At the rear of a toy car's sliding kicker, this piece guides the plunger and centres its spring. The datum is the plunger's rear end, with x to the rear. The plunger's two cheeks, 2 mm thick with inner faces 3 mm from the centre line, have slots 6.9 long and 1.9 high at x -10 to -3. They run between fixed walls, 2 mm thick, with inner faces 7.5 mm from the centre line; each wall has a slot from x -10.7 to 9.1, 2.7 mm high. The spring's bore is 6.8 mm, and it pushes on the cheeks with up to 6 N. The plunger must travel 12 mm, and be stopped by 12.6 mm against a fixed tongue that starts at x 19.8. The cam that draws it back also drags it upward with about 2.2 N. Dry indoor use, 10,000 pieces a year.

One flat piece can do all three jobs: guide, hold down and centre. I cut it by laser from the same 2 mm plywood as the cheeks, in whose slots it is a press fit.

- **Guide:** shoulders 14.4 mm wide run between the walls with 0.3 mm on each side.
- **Hold-down:** two keys, 4 mm long, reach through the walls' slots to their outer faces. They take the cam's upward drag. At full travel they still have 1 mm to the slot's end.
- **Spring:** a tongue 6 mm wide enters the coil. Its corners lie on a 6.3 mm circle, inside the 6.8 mm bore, and its tip is tapered to find the spring.

The tongue reaches 7.2 mm past the cheeks. That leaves 19.8 - 7.2 = 12.6 mm to the fixed one, so a finger can't push the plunger farther.

CAD program (CadQuery, mm):

```python
"""Plunger tail. Its shoulders run between the fixed walls and its keys in their slots; its tongue enters the spring.
x = 0 lies 1 mm in front of the plunger's rear end."""

import cadquery as cq

PLY = 2
HALF = PLY / 2
SLIDE = 0.3  # on each side of what runs on a cut face
TUNNEL_Y = 8.5
PLUNGER_REAR = 1
CHEEK_Y = 4
GUIDE_HALF = TUNNEL_Y - HALF - SLIDE
SPRING_TONGUE, TAIL_GUIDE, TAIL_KEY = 7.2, (-9, -2), (-7.5, -3.5)  # the tongue meets the fixed one before a finger can push the plunger too far


def tab(xs, half):
    return (
        cq.Workplane("XY")
        .center((xs[0] + xs[1]) / 2, 0)
        .rect(xs[1] - xs[0], 2 * half)
        .extrude(HALF, both=True)
    )


def spring_tongue(root, tip):
    """A tongue that enters the spring's end."""
    half, lead = CHEEK_Y - HALF, 1 if tip > root else -1
    return (
        cq.Workplane("XY")
        .polyline([(root, -half), (tip - lead, -half), (tip, 0.6 - half), (tip, half - 0.6), (tip - lead, half), (root, half)])
        .close()
        .extrude(HALF, both=True)
    )


tail = (
    spring_tongue(TAIL_GUIDE[0], PLUNGER_REAR + SPRING_TONGUE)
    .union(tab(TAIL_GUIDE, GUIDE_HALF))
    .union(tab(TAIL_KEY, TUNNEL_Y + HALF))
)

result = tail
```
